Design the suction foot of a worktop potato press. Four feet hold the press on a smooth, wet worktop; the user presses them down and peels them off again.

- It is joined to a steel stud whose 9 mm collar seats on the sole of a leg. Datum: that sole, 10 mm above the worktop.
- The stud's disc is 19 mm across and 1.8 mm thick, with its top 4.3 mm below the sole.
- Feet stand 88 mm apart across the press; up to 80 mm of diameter is free for each.
- In a hard cut the rear of the press lifts with up to 350 N, so 175 N on each rear foot.
- Contact with detergent, salt water and mineral oil that drips from the slides.
- 120,000 a year.

Nitrile rubber is the choice because mineral oil swells many other rubbers. The cup is moulded over the stud and bonds to it, so the disc spreads the pull into the rubber.

The holding force comes from the area inside the lip. The cup is 59 mm across with a 1 mm flat land at its rim, so 57 mm is sealed: 2,550 mm² × 0.1 N/mm² = 255 N at full vacuum. The 175 N load needs about 70% of that, which is close to what a hand-pressed cup gives and has to be tested.

The underside is hollowed 2.5 mm, which is the air pressed out when the foot is pushed down. From a 16.5 mm neck the rubber thins toward a lip 1 mm thick, which bends to follow the worktop. Under the disc 1.4 mm of rubber remains, so steel never touches the worktop.

CAD program (OpenSCAD, mm):

```openscad
/* Cup. */

$fn = 96;
eps = 0.01;

FOOT_H = 10;
CUP_D = 59;
CUP_NECK_D = 16.5;
CUP_NECK_H = 2.7;
CUP_LIP = 1;
CUP_R = 90;
CUP_HOLLOW = 2.5;
CUP_LAND = 1;
STUD_COLLAR_D = 9;
STUD_DISC_D = 19;
STUD_DISC_T = 1.8;
STUD_SUNK = 4.3;
STUD_R = 0.5;

// Points of the arc from a to b; it bulges to the left of its way if r > 0, else to the right.
function arc(a, b, r, n = 32) =
    let (
        d = b - a,
        left = [-d.y, d.x] / norm(d),
        c = (a + b) / 2 - sign(r) * sqrt(r * r - d * d / 4) * left,
        start = atan2(a.y - c.y, a.x - c.x),
        sweep = -sign(r) * 2 * asin(norm(d) / 2 / abs(r))
    )
    [for (i = [0 : n]) c + abs(r) * [cos(start + sweep * i / n), sin(start + sweep * i / n)]];

// The top of its neck lies on z = 0.
module cup_body() {
    neck = CUP_NECK_D / 2;
    rim = CUP_D / 2;
    hollow = [neck, CUP_HOLLOW - FOOT_H];
    land = [rim - CUP_LAND, -FOOT_H];
    span = land - hollow;
    hollow_r = span * span / (2 * CUP_HOLLOW);  // leaves the flat of the hollow at a tangent

    rotate_extrude()
        polygon(concat(
            [[neck, 0], [0, 0], [0, hollow.y]],
            arc(hollow, land, hollow_r),
            [[rim, -FOOT_H]],
            arc([rim, CUP_LIP - FOOT_H], [neck, -CUP_NECK_H], -CUP_R)
        ));
}

// Its collar seats on the leg at z = 0, and its disc spreads the pull into the cup.
module make_stud() {
    under = -STUD_SUNK - STUD_DISC_T;
    top = STUD_R + eps;  // the rounded end of the collar stays clear of the neck

    rotate_extrude()
        intersection() {
            offset(r = STUD_R) offset(delta = -STUD_R)
                offset(r = -STUD_R) offset(delta = STUD_R)
                    union() {
                        translate([-STUD_DISC_D / 2, under])
                            square([STUD_DISC_D, STUD_DISC_T]);
                        translate([-STUD_COLLAR_D / 2, under])
                            square([STUD_COLLAR_D, top - under]);
                    }
            translate([0, under - 1])
                square([STUD_DISC_D, top - under + 2]);
        }
}

difference() {
    cup_body();
    make_stud();
}
```
